A spring balancer helps a robot's lower arm by pulling on a pin beside the shoulder. Design that pin.

All positions run outward from the machined boss on the arm, whose face is 117 across.
- The boss has a 62 H7 bore, 23 deep, and eight M12 threads on a 94 circle.
- The balancer's eye runs on two taper roller bearings of 40 bore. With their spacers they fill 122 to 174, against a shoulder at 122.
- A shaft nut M40 × 1.5, 11 wide, follows.
- A lip seal for a 45 shaft sits at 110 to 118.
- The eye's cap leaves room up to 189.
- The pull acts at 144.5. It varies between 17 and 36 kN as the arm swings, and its direction turns.
- The pin must come off without a press.

This is a cantilever under a load that never rests, so bending decides the diameters. The pin is turned from tempered 42CrMo4, and the seal's land and bearing seat are ground.

A shank of 68 stands on a flange 116 across and 22 thick. At its root the pull gives 36,000 × 122.5 / 30,870 = 143 MPa, and a 3 mm fillet eases the corner. The 45 land sees 141 MPa, and the 40 seat starts with a relief of 39 that sees 36,000 × 22.5 / 5,824 = 139, so the diameters are well matched. Their corners must match too: sharp ones at 109.5 and 122 could treble the stress there, while the root's fillet holds it to about double. Under this turning load they would crack first. So the corner at 109.5 has a fillet of 1.5, which ends short of the seal's lip, and the one at 122 a fillet of 0.8; they hold the stress to about 2.3 times. The bearing's inner ring stands at 122 on its small end, which isn't sure to have the 1 mm corner of its large one. The relief, 2 wide, sinks the fillet far enough to clear a corner of 0.3.

A 62 spigot, 20 long, centres the pin. It has at least 0.04 of play, so it needs no press, and the side force passes by friction under the clamped flange. The moment at the boss is 5.2 kN m, which loads the worst of eight M12 with 4 × 5,200 / (8 × 0.094) = 28 kN. A class 12.9 screw can be tightened to about 70, and eight of them hold 56 kN sideways even at a friction of 0.1, against the pull's 36. A relief of 37 ends the thread, and the tip stops at 187, inside the cap.

The model, in CadQuery:

```python
"""Crank pin."""

import math
import cadquery as cq

CLEAR = {3: 3.4, 4: 4.5, 5: 5.5, 6: 6.6, 8: 9, 10: 11, 12: 13.5, 16: 17.5, 20: 22}
SLIP = 0.04
# bearings, seal and nut: bore, outside diameter, width
PIVOT_BEARING, PIVOT_SEAL = (40, 68, 19), (45, 62, 8)  # 32008 X and DIN 3760
PIVOT_NUT = (40, 58, 11)  # KMK 8, M40 x 1.5; it stands clear of the eye for a hook spanner
EYE_GAP = 3
EYE_WIDTH = 64
EYE_SEAT = 52
PIVOT_SPACE = 7
PIN_SHOULDER = 2.5
PIVOT_COLLAR = EYE_GAP + EYE_WIDTH - EYE_SEAT
PIVOT_STACK = 2 * PIVOT_BEARING[2] + PIVOT_SPACE
PIN_RELIEF = (39, 2)  # it sinks the fillet under the bearing's small end, whose corner may be tight
PIN_END = ((PIVOT_SEAL[0], PIVOT_COLLAR - PIN_SHOULDER), PIN_RELIEF, (40, PIVOT_STACK + PIVOT_SPACE - 4 - PIN_RELIEF[1]), (37, 4), (40, PIVOT_NUT[2] + 2))
BALANCER_FACE = 315  # measured in the robot, like CRANK_FACE, the arm's boss; the eye starts EYE_GAP beyond this
CRANK_FACE = 208
CRANK_SPIGOT = (62, 20)
CRANK_FLANGE = (116, 22)
CRANK_SHANK = 68
BEARING_SHOULDER = BALANCER_FACE + PIVOT_COLLAR - CRANK_FACE
CRANK_FILLETS = (  # height and radius: the shank's root, the seal's land, and both ends of the relief
    (CRANK_FLANGE[1], 3),
    (BALANCER_FACE + PIN_SHOULDER - CRANK_FACE, 1.5),
    (BEARING_SHOULDER, 0.8),
    (BEARING_SHOULDER + PIN_RELIEF[1], 0.8),
)
CRANK_PIN = (  # steps of (diameter, length)
    (CRANK_SPIGOT[0] - SLIP, CRANK_SPIGOT[1]),
    CRANK_FLANGE,
    (CRANK_SHANK, BALANCER_FACE + PIN_SHOULDER - CRANK_FACE - CRANK_FLANGE[1]),
    *PIN_END,
)


def contour(steps, start, edge):
    """Corners (radius, z) of turned steps, every outer edge chamfered."""
    points, z = [], start
    for k, (d, length) in enumerate(steps):
        r = d / 2
        before = r - steps[k - 1][0] / 2 if k else 2 * edge
        after = r - steps[k + 1][0] / 2 if k + 1 < len(steps) else 2 * edge
        points += [(r - min(edge, before), z), (r, z + min(edge, before))] if before > 0 else [(r, z)]
        z += length
        points += [(r, z - min(edge, after)), (r - min(edge, after), z)] if after > 0 else [(r, z)]
    return [p for p, q in zip(points, points[1:] + [(-1, 0)]) if math.dist(p, q) > 1e-6]


outside = contour(CRANK_PIN, -CRANK_SPIGOT[1], 1)
pin = (
    cq.Workplane("XZ")
    .polyline([(0, outside[0][1]), *outside, (0, outside[-1][1])])
    .close()
    .revolve(360, (0, 0, 0), (0, 1, 0))
)

for z, radius in CRANK_FILLETS:
    pin = (
        pin.edges("%CIRCLE")
        .filter(lambda e: abs(e.Center().z - z) < 0.1)
        .sort(lambda e: e.radius())[0]
        .fillet(radius)
    )

# flange bolts
bolts = (
    cq.Workplane("XY")
    .polarArray(94 / 2, 180 / 8, 360, 8)
    .circle(CLEAR[12] / 2)
    .extrude(CRANK_FLANGE[1] + 1)
)

result = pin.cut(bolts)
```
